Rear half of the blower housing in a bubble toy's head. With the front half, which meets it at z = 20, it holds the motor, surrounds the fan and covers a worm drive.

Zero is the bubble wheel's axis at the mouth wall: x across, y up, z backward.
- Motor: upright at x = -11, z = 20. Body y -14.1 to 10.9, 20.1 mm wide, 15.1 over the flats, which face front and rear. Bosses: 6.15 by 1.7 above, 10 by 2.3 below. Solder tags reach z = 30.5 at y = -12.1. A block in the middle of the rear flat, 8.5 mm wide, y -14.1 to -10.1, stands out to z = 28.95.
- Fan: 28 mm across, y 13.2 to 21.7, drawing from above. Air leaves through the front half, whose duct ends at x = 7.
- Worm wheel: 13 mm across, rear face z = 21.5, on a 2 mm pin at (-2.4, -23.5) ending at z = 26.
- Screws, 2.6 mm, at (-26.8, 4), (19.8, 4) and (15.8, -27.5).
- Head sockets: |x| from 30 to beyond 36, y -13 to -2, z 20 to 21.5.

Soapy air; 100,000 a year.

Splitting the housing on the motor's axis lets the motor, fan and worm drop in as one unit, and lets this half leave a plain two-part tool. It is moulded in ABS with 1.5 mm walls.

The floor lies 7.6 mm behind the split, 0.05 mm off the motor's flat, so the flat stops the motor from turning. A half-round seat takes the upper boss. A rib 0.2 mm below the motor's end takes the lower one, and the motor's weight.

The fan's room is a half circle of 33.3 mm, set 1.35 mm to the duct's side of the shaft. The gap round the fan grows from 1.3 mm on the far side to 4 mm at the duct, which gathers the air. The inlet above is 18 mm across.

A boss holds the rear end of the worm wheel's pin and stops the wheel 0.2 mm behind its face. A window lets out the solder tags and the block on the motor's rear flat. Its lower edge lies at y = -14.4, 0.3 mm below the block's foot, because the motor sinks by up to 0.2 mm before it rests on the rib. An edge level with the foot, at y = -14.1, would carry the motor before the rib could. Three ears take the screws, and two flat wings reach x = ±36 to sit in the head's sockets.

The model, in build123d:

```python
"""Blower rear."""

import math
from build123d import *

DRAFT, LEAST_DRAFT = 0.7, 0.55
PLATE = 1.5  # wall of the inner mouldings
CLEAR = 2.9
PIN_SEAT = 2.05
HUB = 4.4
LEAD_IN = 0.3
MODULE = 0.5
WORM_WHEEL_T = 24
WORM_D = 5
WORM_SLACK = 0.1
MOTOR_FLATS = 15.1
MOTOR_L = 25
NOSE_D = 6.15
TAIL_D = 10
HOUSING = [(-15, -32.3, 4), (7, -32.3, 4), (16, -21, 4), (16, 12.5, 1.8), (-23, 12.5, 1.8), (-23, -18, 4)]
SPLIT_Z, BLOWER_X, BLOWER_Y = 20, -11, 10.9  # the motor's axis, and the upper end of its body
BED = MOTOR_FLATS / 2 + 0.05  # from the split to each floor
WORM_WHEEL_AT = (BLOWER_X + (WORM_D + MODULE * WORM_WHEEL_T) / 2 + WORM_SLACK, -23.5)
WORM_WHEEL_Z = 21.5
WORM_PIN_L = 26
SCROLL_Y, TONGUE_R, DUCT_X, INLET_D = (12.5, 22.3), 15.3, (-6, 7), 18
HOUSING_SCREWS = [(-26.8, 4), (19.8, 4), (15.8, -27.5)]
WING_Y, WING_X = (-13, -2), 36


def cut(*solids):
    add(list(solids), mode=Mode.SUBTRACT)


def post(d, z0, z1, at=(0, 0), draft=DRAFT):
    """A round feature, d across at z0, that narrows toward z1 (a negative draft widens it)."""
    plane, h = Plane((*at, z0), x_dir=(1, 0, 0), z_dir=(0, 0, math.copysign(1, z1 - z0))), abs(z1 - z0)
    return Solid.make_cone(d / 2, d / 2 - h * math.tan(math.radians(draft)), h, plane) if draft else Solid.make_cylinder(d / 2, h, plane)


def boss(d, tip, root, at=(0, 0)):
    return post(d, tip, root, at, -DRAFT)


def pin(d, z0, z1, at=(0, 0)):
    return post(d, z0, z1, at, 0)


def bore(d, mouth, bottom, at=(0, 0), draft=0, through=False):
    """A hole with a lead-in at its mouth; one that goes through has another at its far end."""
    r, h = d / 2, abs(bottom - mouth)
    far = [(r, h - LEAD_IN), (r + LEAD_IN, h)] if through else [(r - (h - LEAD_IN) * math.tan(math.radians(draft)), h)]
    profile = [(0, 0), (r + LEAD_IN, 0), (r, LEAD_IN), *far, (0, h)]
    return Pos(*at, 0) * turned([(x, mouth + math.copysign(z, bottom - mouth), 0) for x, z in profile])


def outline(corners):
    """A face from its corners (x, y, radius)."""
    points = [Vector(x, y) for x, y, _ in corners]
    ends, edges = [], []
    for k, (*_, r) in enumerate(corners):
        here = points[k]
        before, after = (points[k - 1] - here).normalized(), (points[(k + 1) % len(points)] - here).normalized()
        half = math.radians(before.get_angle(after)) / 2
        ends.append((here + before * (r / math.tan(half)), here + after * (r / math.tan(half))))
        if r:
            edges.append(Edge.make_three_point_arc(ends[k][0], here + (before + after).normalized() * (r / math.sin(half) - r), ends[k][1]))
    return Face(Wire(edges + [Edge.make_line(ends[k - 1][1], ends[k][0]) for k in range(len(ends))]))


def both_sides(corners):
    return outline([*corners, *((-x, y, r) for x, y, r in corners[::-1] if x)])


def rect(x0, x1, y0, y1, r=0):
    return outline([(x0, y0, r), (x1, y0, r), (x1, y1, r), (x0, y1, r)])


def grown(face, by):
    return Face(face.outer_wire().offset_2d(by, kind=Kind.INTERSECTION)) if by else face


def block(face, z0, z1, draft=DRAFT):
    """A face at z0, extruded to z1; it narrows on the way (a negative draft widens it)."""
    if draft < 0:
        return block(grown(face, -abs(z1 - z0) * math.tan(math.radians(draft))), z1, z0, -draft)
    face = face.moved(Pos(0, 0, z0))
    face = face if face.normal_at().Z * (z1 - z0) > 0 else -face
    return Solid.extrude_taper(face, (0, 0, z1 - z0), draft) if draft else Solid.extrude(face, (0, 0, z1 - z0))


def rib(face, tip, root):
    return block(face, tip, root, -DRAFT)


def box(x0, x1, y0, y1, z0, z1):
    return block(rect(x0, x1, y0, y1), z0, z1, 0)


def turned(corners):
    """A profile of (radius, z, corner radius), revolved about z."""
    return Solid.revolve(Plane.XZ * outline(corners), 360, Axis.Z)


def along_y(solid):
    """A feature drawn in x and z, with its height along -y."""
    return Plane.XZ * solid


FAR = 60  # beyond the part


def upright(solid, x=BLOWER_X):
    """A feature drawn about z, stood along the blower's axis."""
    return Location((x, 0, SPLIT_Z), (-90, 0, 0)) * solid


def scroll(way, grow=0.0):
    """Room of the impeller in the front (-1) or rear (1) housing: two arcs that open out into the duct."""
    y0, y1, (x0, x1) = SCROLL_Y[0] - grow, SCROLL_Y[1] + grow, DUCT_X
    draw = block(rect(-FAR, FAR, y0, y1), SPLIT_Z, SPLIT_Z + way * SPLIT_Z)
    if way > 0:
        left = BLOWER_X - TONGUE_R
        return upright(pin(x1 - left + 2 * grow, 0, FAR), (left + x1) / 2) & draw
    return (upright(pin(2 * (TONGUE_R + grow), 0, FAR)) + block(rect(x0 - grow, x1 + grow, 0, FAR), SPLIT_Z, 0)) & draw


def housing_room(way, grow=0.0):
    return block(grown(outline(HOUSING), grow - PLATE), SPLIT_Z, SPLIT_Z + way * (BED + grow), LEAST_DRAFT)


def air_inlet():
    return upright(pin(INLET_D, SCROLL_Y[1] - 1, SCROLL_Y[1] + PLATE + 1))


def housing_half(way):
    """What both halves of the blower share: walls, the motor's cradle, the scroll and three ears."""
    floor, shelf = SPLIT_Z + way * BED, BLOWER_Y - MOTOR_L - 0.2
    wing = both_sides([(WING_X, SPLIT_Z, 0), (WING_X, SPLIT_Z + PLATE - 0.6, 0), (WING_X - 1, SPLIT_Z + PLATE, 0)])
    with BuildPart() as p:
        add(block(outline(HOUSING), SPLIT_Z, floor + PLATE if way > 0 else 0, LEAST_DRAFT))
        add(scroll(way, PLATE))
        for x, y in HOUSING_SCREWS:
            add(pin(7, SPLIT_Z, SPLIT_Z + way * PLATE, (x, y)) + box(*sorted((x, x / 2)), y - 3.5, y + 3.5, SPLIT_Z, SPLIT_Z + way * PLATE))
        if way > 0:
            add(along_y(block(wing, -WING_Y[0], -WING_Y[1], 0)))
        cut(housing_room(way), scroll(way), air_inlet())
        add(rib(rect(HOUSING[4][0] + 1, BLOWER_X + 6.5, shelf - 1.3, shelf), SPLIT_Z, floor))
        cut(upright(pin(NOSE_D + 0.15, BLOWER_Y - 1, SCROLL_Y[0] + 0.5)), upright(pin(TAIL_D + 0.2, shelf - 2, shelf + 1)))
        cut(*(pin(CLEAR, SPLIT_Z - PLATE, SPLIT_Z + PLATE, at) for at in HOUSING_SCREWS))
    return p.part


floor, tail = SPLIT_Z + BED, BLOWER_Y - MOTOR_L
with BuildPart() as p:
    add(housing_half(1))
    add(boss(HUB, WORM_WHEEL_Z + 0.2, floor, WORM_WHEEL_AT))
    cut(bore(PIN_SEAT, WORM_WHEEL_Z + 0.2, WORM_PIN_L + 0.2, WORM_WHEEL_AT), box(BLOWER_X - 5, BLOWER_X + 5, tail - 0.3, tail + 4.6, floor, floor + PLATE))  # window for the motor's tags and block, clear below so that the rib carries the motor

result = p.part
```
